A glass-filled nylon servo arm needs a hard centre that grips the output shaft and can be taken off and refitted. Heights run from the hub's underside, which turns 0.2 mm above the case. The shaft's spline has 23 teeth, is 5.9 mm across and ends 3 mm up. An M3 countersunk screw with a 6 mm head holds the arm on and should finish flush at 5.3 mm. The nylon is moulded round the hub from 2.5 to 5.3 mm and is 10.2 mm wide there. The hub passes 2.84 N m at stall, in both directions, and must not slip in the nylon or pull out of it. It is exposed to rain. We need 20,000 a year.

The fine spline needs metal, and 7075-T6 is strong, light and quick to turn. The hub is turned from bar, fluted on a mill, broached and anodised, which protects it from the weather and takes up the 0.008 mm of play on the spline.

Below the arm the body is 10 mm across. Inside the nylon it steps down to an 8.2 mm flange, which leaves 1 mm of plastic each side. Eighteen half-round flutes of 1 mm carry the torque. Their flanks stand square at the rim, so they spread the thin sides of the arm less than sloping flanks, which would wedge them outward. A 7 mm groove stops the hub pulling out.

The broach needs chip room at the end of the spline, 6 mm across and 0.5 mm high. There the wall behind the flutes is 0.55 mm and sees about 83 MPa of shear at stall. The groove lies above this point so as not to thin it further.

The model, in CadQuery:

```python
"""Arm hub."""

from math import acos, cos, pi, radians, sin, tan
import cadquery as cq


class Gear:
    def __init__(self, module, teeth, shift, backlash=0.02, pressure=20):
        self.module = module
        self.teeth = teeth
        self.shift = shift
        self.backlash = backlash
        self.pressure = pressure

    @property
    def root_d(self):
        return self.module * (self.teeth - 2.5 + 2 * self.shift)


SPLINE, SPLINE_D = Gear(0.25, 23, 0.35, 0.1, 30), 5.9
SPLINE_PLAY = 0.008  # the hub's anodising takes it up, to a push fit
TOOTH_BREAK = 0.1
SHAFT_TOP = 43
ARM_T = 2.8
ARM_TOP = 45.3
ARM_Z = ARM_TOP - ARM_T
HUB_D, HUB_Z, HUB_RING_D = 10, 40, 7
HUB_H, HUB_BODY_H, HUB_SOCKET_H = ARM_TOP - HUB_Z, ARM_Z - HUB_Z, SHAFT_TOP - HUB_Z
HUB_FLANGE_D, HUB_FLANGE_H, HUB_GROOVE_D, HUB_GROOVE_Z, HUB_GROOVE_H = 8.2, 2.3, 7, 3.7, 0.4  # the groove lies above the spline's socket
FLUTES, FLUTE_D, FLUTE_R, FLUTE_Z = 18, 1, 4.05, 2.7  # half round, so that their square flanks don't spread the arm's narrow sides
HUB_HOLE, HUB_LEAD_IN, CHIP_ROOM_D, CHIP_ROOM_H = 3.2, 0.4, 6, 0.5
ARM_SCREW_HEAD_D = 6


def polar(r, angle):
    return r * cos(angle), r * sin(angle)


def turned(*profile):
    """A solid of revolution about Z, from its half section as (diameter, z)."""
    return cq.Workplane("XZ").polyline([(d / 2, z) for d, z in profile]).close().revolve(360, (0, 0, 0), (0, 1, 0))


def mouth(d, z, way, size):
    """The lead-in of a hole that starts at z and runs up (1) or down (-1)."""
    return turned((0, z), (d + 2 * size, z), (d, z + way * size), (0, z + way * size))


def half_tooth(gear, r):
    """Half the angle that an involute tooth covers at radius r."""
    pressure = radians(gear.pressure)
    base = gear.module * gear.teeth / 2 * cos(pressure)
    roll = acos(base / max(r, base))
    at_pitch = (pi / 2 + 2 * gear.shift * tan(pressure) - gear.backlash / gear.module) / gear.teeth
    return at_pitch + tan(pressure) - pressure - tan(roll) + roll


def toothed(gear, tip_d, root_d):
    """The outline of a spur gear with a tooth on +X. The roots lie on root_d."""
    tip, root = tip_d / 2, root_d / 2
    radii = [root + (tip - root) * k / 4 for k in range(5)]
    pitch = 2 * pi / gear.teeth
    outline = cq.Workplane("XY").moveTo(*polar(root, -half_tooth(gear, root)))
    for at in (k * pitch for k in range(gear.teeth)):
        rising, falling = ([polar(r, at + side * half_tooth(gear, r)) for r in radii] for side in (-1, 1))
        outline = (
            outline.spline(rising[1:], includeCurrent=True)
            .threePointArc(polar(tip, at), falling[-1])
            .spline(falling[-2::-1], includeCurrent=True)
            .threePointArc(polar(root, at + pitch / 2), polar(root, at + pitch - half_tooth(gear, root)))
        )
    return outline.close()


def socket_sizes(gear, tip_d, play):
    """Teeth, outside and pilot diameter of the broached hole that takes a gear's teeth; a negative play is a press fit."""
    teeth = Gear(gear.module, gear.teeth, gear.shift, gear.backlash - play, gear.pressure)
    return teeth, tip_d + play, round((gear.root_d + 0.6 * gear.module) * 10) / 10


HUB_SOCKET = socket_sizes(SPLINE, SPLINE_D, SPLINE_PLAY)


def hub_outside():
    """The hub without its bore: a round body, then a fluted and grooved flange that the arm is moulded round."""
    groove_top, flange_top = HUB_GROOVE_Z + HUB_GROOVE_H, HUB_BODY_H + HUB_FLANGE_H
    body = turned((0, 0), (HUB_D - 2 * TOOTH_BREAK, 0), (HUB_D, TOOTH_BREAK), (HUB_D, HUB_BODY_H), (HUB_FLANGE_D, HUB_BODY_H), (HUB_FLANGE_D, HUB_GROOVE_Z),
                  (HUB_GROOVE_D, HUB_GROOVE_Z), (HUB_GROOVE_D, groove_top), (HUB_FLANGE_D, groove_top), (HUB_FLANGE_D, flange_top), (HUB_RING_D, flange_top), (HUB_RING_D, HUB_H), (0, HUB_H))
    flutes = (
        cq.Workplane("XY")
        .workplane(offset=FLUTE_Z)
        .polarArray(FLUTE_R, 0, 360, FLUTES)
        .circle(FLUTE_D / 2)
        .extrude(HUB_H - FLUTE_Z)
    )
    return body.cut(flutes)


chip_room = cq.Workplane("XY").workplane(offset=HUB_SOCKET_H - CHIP_ROOM_H).circle(CHIP_ROOM_D / 2).extrude(CHIP_ROOM_H)

result = (
    hub_outside()
    .cut(toothed(*HUB_SOCKET).extrude(HUB_SOCKET_H))
    .cut(chip_room)
    .cut(mouth(HUB_SOCKET[2], 0, 1, HUB_LEAD_IN))
    .faces(">Z")
    .workplane(origin=(0, 0, HUB_H))
    .cskHole(HUB_HOLE, ARM_SCREW_HEAD_D, 90)
)
```
